An ultrasonic wind sensor has to stand level on top of a robot's head, where the shell slopes. The sensor's base is 68 mm across and has three M3 threads, 7 mm deep, on a 20 mm radius: one straight behind its axis and the others 120 degrees on. A 3.5 mm lead leaves the middle of the base and goes into the head. On the sensor's axis the shell, 3 mm of ABS, lies 24 mm below the base, and it falls backward at roughly 40 degrees; its exact surface comes as a file. The inside of the head can be reached with a screwdriver. Somebody may press on the sensor with 200 N, and drips fall on it. Ten are needed a year.

The underside must match a doubly curved shell, so the pedestal is sintered nylon, cut to the shell's surface with 0.2 mm left for adhesive. It is a 62 mm cylinder, only about 3 mm high in front and some 55 mm behind. The sensor overhangs it by 3 mm all round, so at the sides and behind, drips from its edge fall just clear of the pedestal. In front that edge is only about 1 mm above the shell, which slopes back toward the pedestal: water bridges the gap and creeps to the joint under the sensor. The holes for the lead and the screws run from that joint into the head, so a dry joint would let the water in. Before the sensor is screwed down, it is therefore bedded in a closed ring of neutral-cure silicone on the pedestal's top, at a radius of about 26 mm: the top is flat for 9 mm between the screws' holes and its edge. The screws are drawn up until silicone shows all round. To change the sensor, its screws are taken out, the ring is cut with a thin blade from the sides and behind, and the sensor is twisted free; the new one gets a new ring.

No screw shows outside. The sensor's three M3 screws come from inside the head through 7 mm wells, which end 3 mm below the top; an 8 mm screw then has 5 mm of thread in the sensor. Two 2.8 mm pilot holes take tapping screws through the shell, which hold the pedestal while the adhesive sets and afterwards.

Under 200 N the slope turns about 130 N into shear along the bond, which over some 3,600 mm² is 0.04 MPa. The lead passes a 10 mm hole in the middle.

The model, in CadQuery:

```python
"""Crown pedestal. Stands the wind sensor upright on the sloping head."""

import math
import cadquery as cq

WALL = 3  # formed shells
GLUE = 0.2  # bond line
CLEAR = {2: 2.4, 3: 3.4, 4: 4.5, 5: 5.5}  # ISO 273 medium
LARGE_PILOT = (1.4, 14)  # radius and depth for 3.5 tapping screws, from the shell's inside
FACE_CENTRE = (0, -42, 856)
FACE_TILT = 25
FACE = cq.Plane(FACE_CENTRE, (1, 0, 0), (0, -math.cos(math.radians(FACE_TILT)), math.sin(math.radians(FACE_TILT))))
BOWL = [(14, 178, 165, 162, 2.9, 2.7), (36, 176, 163, 160, 2.9, 2.7), (58, 174, 160, 158, 2.9, 2.55), (82, 172, 156, 155, 2.8, 2.35), (106, 168, 148, 150, 2.7, 2.2),
        (130, 158, 135, 141, 2.6, 2.1), (154, 141, 116, 128, 2.5, 2.1), (175, 118, 93, 110, 2.4, 2.1), (191, 90, 67, 87, 2.3, 2.1), (202, 60, 41, 62, 2.2, 2.1),
        (207, 36, 20, 43, 2.1, 2), (209, 16, 4, 26, 2, 2)]
HEAD_WIDEST = -20  # below the middle of the face
CROWN_Y = 96
CROWN_Z = 988
CROWN_SCREWS = [(20 * math.cos(math.radians(a)), 20 * math.sin(math.radians(a))) for a in (90, 210, 330)]
PEDESTAL_D = 62
PEDESTAL_SCREWS = (-21, 21)
PEDESTAL_WAY = 10
PEDESTAL_ACCESS = 7  # to the wind sensor's screws, from inside the head
CROWN = cq.Location((0, CROWN_Y, CROWN_Z))


def hull(rings, inset=0):
    """A loft through rings of points, sunk by inset square to its surface."""
    wires, last = [], len(rings) - 1
    for k, ring in enumerate(rings):
        points, count, rise = [], len(ring), 0
        before, after = rings[max(k - 1, 0)], rings[min(k + 1, last)]
        for i, point in enumerate(ring):
            along = ring[(i + 1) % count] - ring[i - 1]
            back, ahead = point - before[i], after[i] - point
            up = back * (ahead.Length / back.Length) + ahead * (back.Length / ahead.Length) if 0 < k < last else back + ahead
            normal = along.cross(up).normalized()
            points.append(point - normal * inset)
            rise += normal.z / count
        if k in (0, last):  # the ends stay flat
            points = [cq.Vector(p.x, p.y, ring[0].z - inset * round(rise)) for p in points]
        curve = cq.Edge.makeSpline(points, periodic=True, parameters=list(range(count + 1)))
        wires.append(cq.Wire.assembleEdges([curve]))
    return cq.Solid.makeLoft(wires)


def oval(z, half, top, bottom, above=2, below=2, widest=0, count=48):
    """A ring at height z. Fullness 2 is an ellipse, 3 a rounded square."""
    ring = []
    for k in range(count):
        c, s = math.cos(2 * math.pi * (k / count - 0.25)), math.sin(2 * math.pi * (k / count - 0.25))
        power, high = (above, top - widest) if s > 0 else (below, bottom + widest)
        r = (abs(c) ** power + abs(s) ** power) ** (-1 / power)
        ring.append(cq.Vector(half * r * c, widest + high * r * s, z))
    return ring


def between(rows, parts):
    """The rows with further ones on a smooth curve between them. parts is the number of parts for each gap."""
    out = []
    for k, (a, b) in enumerate(zip(rows, rows[1:])):
        before, after = rows[max(k - 1, 0)], rows[min(k + 2, len(rows) - 1)]
        rate = lambda p, q, i: (q[i] - p[i]) / (q[0] - p[0]) * (b[0] - a[0])
        for t in (i / parts for i in range(parts)):
            out.append([(1 + 2 * t) * (1 - t) ** 2 * a[i] + t * (1 - t) ** 2 * rate(before, b, i) + t * t * (3 - 2 * t) * b[i] + t * t * (t - 1) * rate(a, after, i) for i in range(len(a))])
    return out + [rows[-1]]


def head_ring(depth, half, top, bottom, *fullness):
    return oval(-depth, half, top, bottom, *fullness, max(HEAD_WIDEST, (top - bottom) / 2 - bottom / 8))


def head_form(inset=0):
    return hull([head_ring(*row) for row in between(BOWL, 2)[::-1]], inset)


def on_wall(room, start, way):
    """Where a ray meets a shell's inside: a screw's place, and the direction into the room."""
    ray = cq.Edge.makeLine(start, start + way * 300)
    point = max((v.Center() for v in ray.intersect(room).Vertices()), key=lambda p: p.dot(way))
    wall = max(room.Faces(), key=lambda f: f.Area())
    normal = wall.normalAt(point)
    inward = normal * -math.copysign(1, normal.dot(way))
    return point + inward * 0.05, inward


def pedestal_screw_places():
    """In the head."""
    room = head_form(WALL)
    up = FACE.toLocalCoords(FACE.origin + cq.Vector(0, 0, 1))
    return [on_wall(room, FACE.toLocalCoords(cq.Vector(x, CROWN_Y, FACE_CENTRE[2])), up) for x in PEDESTAL_SCREWS]


head = CROWN.inverse * cq.Location(FACE)
pedestal = (
    cq.Workplane("XY")
    .circle(PEDESTAL_D / 2)
    .extrude(-60)  # the sensor is bedded on its top in a closed ring of silicone, outside the screws
    .cut(cq.Workplane(obj=head_form(-GLUE).moved(head)))
    .pushPoints([(0, 0)])
    .hole(PEDESTAL_WAY)
    .pushPoints(CROWN_SCREWS)
    .hole(CLEAR[3] + 0.2)
    .cut(cq.Workplane("XY", origin=(0, 0, -60)).pushPoints(CROWN_SCREWS).circle(PEDESTAL_ACCESS / 2).extrude(57))
)
for point, inward in pedestal_screw_places():
    pilot = cq.Solid.makeCylinder(*LARGE_PILOT, point, inward * -1)
    pedestal = pedestal.cut(cq.Workplane(obj=pilot.moved(head)))

result = pedestal
```
